Where a drone's leg meets its ground skid, two tubes cross at a right angle and must be joined so that a dealer can swap either one with hand tools. Each aircraft has four such joints, and we build 200 aircraft a year.

From the crossing of the axes: the skid, 25.4 mm in diameter, runs straight through. The leg, 28.575 mm in diameter with a 1.6 mm wall, ends 14 mm above it. Both have 5.3 mm bolt holes square to the plane of the tubes, the skid's at the crossing and the leg's 46 mm up.

The skid starts to bend 28 mm to one side, and a rubber foot begins 27 mm to the other. The ground is 23 mm below the skid's axis.

Landing pushes 540 N up the leg, and slung cargo pulls 245 N down it. Expect mud, water and stones.

Two half shells, bolted round the tubes, come apart without disturbing anything else. At a right angle the joint is symmetrical, so one half turned over is its own mate, and a single two-part mould makes both. The material is PA6-GF30.

The walls are 3.2 mm. The run is 48 mm long, which clears bend and foot, and reaches 15.9 mm below the skid's axis, 7 mm off the ground. The branch is 66 mm long and holds 52 mm of leg.

A sloping shoulder stops the leg's end. The bolt through the leg takes the pull, and could take the landing alone: 540 / (2 × 5 × 1.6) = 34 MPa on the leg's holes.

The halves stop 0.6 mm apart, so the bolts squeeze the tubes before the plastic meets. Conical bosses, 18.5 mm high, carry bolt and nut. They are tapered, and the ends coned, so that the part leaves the mould.

CAD program (FreeCAD, mm):

```python
"""Foot tee."""

import FreeCAD as App
import Part
from FreeCAD import Vector

LEG_D = 28.575
SKID_D = 25.4
STOP, LENGTH = 14, 66
TEE_WALL, TEE_HALF_L, TEE_GAP, TEE_BOSS = 3.2, 24, 0.3, 18.5
TO_X = App.Placement(Vector(0, 0, 0), App.Rotation(Vector(0, 1, 0), 90))
TO_Y = App.Placement(Vector(0, 0, 0), App.Rotation(Vector(0, 0, 1), 90)) * TO_X
BOLTS = [(0, 0), (0, 46)]


def spun(points, place):
    """The solid of a (radius, z) outline."""
    outline = Part.makePolygon([Vector(r, 0, z) for r, z in [*points, points[0]]])
    solid = Part.Face(outline).revolve(Vector(0, 0, 0), Vector(0, 0, 1), 360)
    return solid.transformed(place.toMatrix())


def tee_skin():
    """Half a tee before it is hollowed: the run along x, the branch along y; the ends are coned for draft."""
    run, branch = SKID_D / 2 + TEE_WALL, LEG_D / 2 + TEE_WALL
    neck = min(branch, run - 1)
    skin = spun([(0, -TEE_HALF_L), (run, 1.5 - TEE_HALF_L), (run, TEE_HALF_L - 1.5), (0, TEE_HALF_L)], TO_X)
    skin = skin.fuse(spun([(0, 0), (neck, 0), (neck, STOP - 8), (branch, STOP - 1), (branch, LENGTH - 1.5), (0, LENGTH)], TO_Y))
    for x, y in BOLTS:
        skin = skin.fuse(Part.makeCone(6.5, 5.5, TEE_BOSS, Vector(x, y, 0)))
    upper = Part.makeBox(100, 140, 50, Vector(-50, -50, TEE_GAP))
    return skin.removeSplitter().common(upper)


neck = min(LEG_D / 2 - 1.5, SKID_D / 2 - 1.2)
part = tee_skin()
bore_end = TEE_HALF_L + 1
part = part.cut(spun([(0, -bore_end), (SKID_D / 2, -bore_end), (SKID_D / 2, bore_end), (0, bore_end)], TO_X))
part = part.cut(spun([(0, 0), (neck, 0), (neck, STOP - 2.5), (LEG_D / 2, STOP - 0.2), (LEG_D / 2, LENGTH + 1), (0, LENGTH + 1)], TO_Y))
for x, y in BOLTS:
    part = part.cut(Part.makeCylinder(5.3 / 2, TEE_BOSS + 2, Vector(x, y, -1)))

result = part.removeSplitter()
Part.show(result)
```
